Radio noise must not leak through the slit between a fan unit's steel front flange and the sheet above it, nor through the same slit below. Each slit is nominally 0.7 mm high, but as the unit shifts in its bay the upper one closes to 0.4 mm and the lower one opens to 1.0 mm; the flange is 43.6 mm long and 9.2 mm deep, and the seal must conduct, slide in and out with the unit and stay on the flange; two a unit make 200,000 a year.

A seal that conducts and still follows a slit of changing height has to be soft inside and metallic outside: plated fabric over foam, bought as a profile and cut to length, with conductive adhesive on its flat side.

The section is a D, 4.4 mm wide and 1.3 mm high. Its round back lets the bay's edge ride up as the unit slides in. At the nominal 0.7 mm it is squeezed by (1.3 − 0.7)/1.3 = 46%; at 1.0 mm there is still 23%, and at 0.4 mm it reaches 69%, which the foam must be tested for.

The length of 43 mm covers nearly the whole 43.6 mm of the flange, so little of the slit stays open.

The part in CadQuery (millimetres):

```python
"""Long gasket."""

import cadquery as cq

GASKET_W = 4.4
GASKET_H = 1.3
GASKET_LONG = 43
length = GASKET_LONG

gasket = (
    cq.Workplane("YZ")
    .moveTo(GASKET_W / 2, 0)
    .ellipseArc(GASKET_W / 2, GASKET_H, 0, 180)
    .close()
    .extrude(length / 2, both=True)
)

result = gasket
```
